Between a stack of plastic-sleeved bars and the earthed steel web that presses on it with about 0.3 MPa, an indoor busway needs a second insulating layer that lasts 90 minutes at 750 °C and lets the bars' heat through to the web. Measured from the housing's closed end, the web runs from 1.5 mm to a cut edge at 230.5 mm, and the outer bar bends away through the opening from 234 mm; the web is flat over a height of 93 mm, nominally 0.5 mm from the stack, and M6 bolts cross it at 52, 134 and 216 mm, each 32.5 mm above and below the bars' axis. Yearly need: 4,000.

The sleeves char in a fire, so this layer has to be mineral. Mica sheet insulates at 750 °C and carries the clamping pressure without giving way, as a soft fibre layer would. At 0.5 mm it fills the nominal gap and puts little in the way of the heat.

The sheet is 231 mm long and ends at 233 mm. It so covers the web's cut edge by 2.5 mm, where bare steel would otherwise lie against the sleeve, and stops before the bar bends away. Its height of 93 mm uses the whole flat of the web and overlaps the bars by about 20 mm above and below.

Six 6.6 mm holes hang it on the bolts, so it needs no glue and can't slip. Outline and holes are cut in one stroke on a steel-rule die, a cheap tool for 4,000 a year.

The model, in FreeCAD:

```python
"""Long liner."""

import FreeCAD as App
import Part
from FreeCAD import Vector

BEND_R = 1.5
M6_CLEAR = 6.6
TAP_X = 354
LINER_T = 0.5
WEB_FLAT = 93  # most that may lie against a web, between its bends
BULGE_LENGTH = 250
BULGE_FOOT = 26
TIE_PITCH = 82
TIE_Z = 32.5
BULGE_TIE = (BULGE_LENGTH + BULGE_FOOT) / 2
TIE_X = sorted(TAP_X + side * (BULGE_TIE + n * TIE_PITCH) for side in (-1, 1) for n in range(3))
INSULATOR_START = 2
LINER_LAP = 4
LONG_LINER = (INSULATOR_START, TAP_X - BULGE_LENGTH / 2 + LINER_LAP)


def tie_places(stations):
    return [(x, z) for z in (-TIE_Z, TIE_Z) for x in stations]


def liner(start, end):
    """Mica sheet between the stack and a web, hung on the tie bolts."""
    sheet = Part.makeBox(end - start, WEB_FLAT, LINER_T, Vector(start, -WEB_FLAT / 2, 0))
    corners = [e for e in sheet.Edges if e.BoundBox.ZLength > LINER_T / 2]
    sheet = sheet.makeFillet(BEND_R, corners)
    holes = [
        Part.makeCylinder(M6_CLEAR / 2, LINER_T + 2, Vector(x, y, -1))
        for x, y in tie_places([x for x in TIE_X if start < x < end])
    ]
    return sheet.cut(holes)


result = liner(*LONG_LINER)
Part.show(result)
```
